Two places in a cleaning robot need a short metal core in a plastic end, and one part should serve both.

**Brush roller**
- It carries a ball bearing, 4 mm bore and 4 mm wide, directly outside the ABS end cap.
- The cap's hole is 3.94 mm from 2.1 to 5 mm below its face, then 4.4 mm and open further in.
- Load: 20 N across the bearing's middle, at 1,200 rpm.

**Mop disc, two per robot**
- The disc's PC-ABS stem ends in a hexagon 7 mm across flats and 10 mm long; solid plastic goes on to 19.8 mm below its end face.
- A 6 mm magnet meets that end face and must hold the disc through this part, with a pull of up to 10 N.
- It gets wet.

Number needed: 600,000 a year.

The magnet rules out plastic, brass and most stainless steels. Low-carbon C10C is magnetic and heads well from wire, and its nickel finish suits the wet end.

The bearing's bore fixes 4 mm. Inside the hexagon that leaves 1.5 mm of plastic at the flats. The 20 N load acts 4.1 mm from where the cap's hole grips: 82 N mm, or 13 MPa.

At 16 mm long, the pin stands 4 mm out of the roller cap, the width of the bearing. Of the 12 mm inside, only 2.9 mm is gripped; whether that keeps it straight is to be tested. In the mop disc it ends flush with the hexagon.

The knurl runs from 5 to 11 mm. In the cap it spans the whole gripping length. In the disc, plastic moulded round it can't let go when the magnet pulls. Both ends stay smooth, one for the bearing.

CAD program (CadQuery, mm):

```python
"""Stub pin."""

import cadquery as cq

KNURLED = dict(stub=(4, 16, (5, 11)))  # pins: diameter, length, knurled span


def turned(profile):
    """A solid of revolution about z from points (r, z)."""
    return cq.Workplane("XZ").polyline(profile).close().revolve(360, (0, 0), (0, 1))


def pin_profile(kind):
    d, long, _ = KNURLED[kind]
    return [(0, 0), (0.4 * d, 0), (d / 2, 0.15 * d), (d / 2, long - 0.15 * d), (0.4 * d, long), (0, long)]


kind = "stub"

result = turned(pin_profile(kind))
```
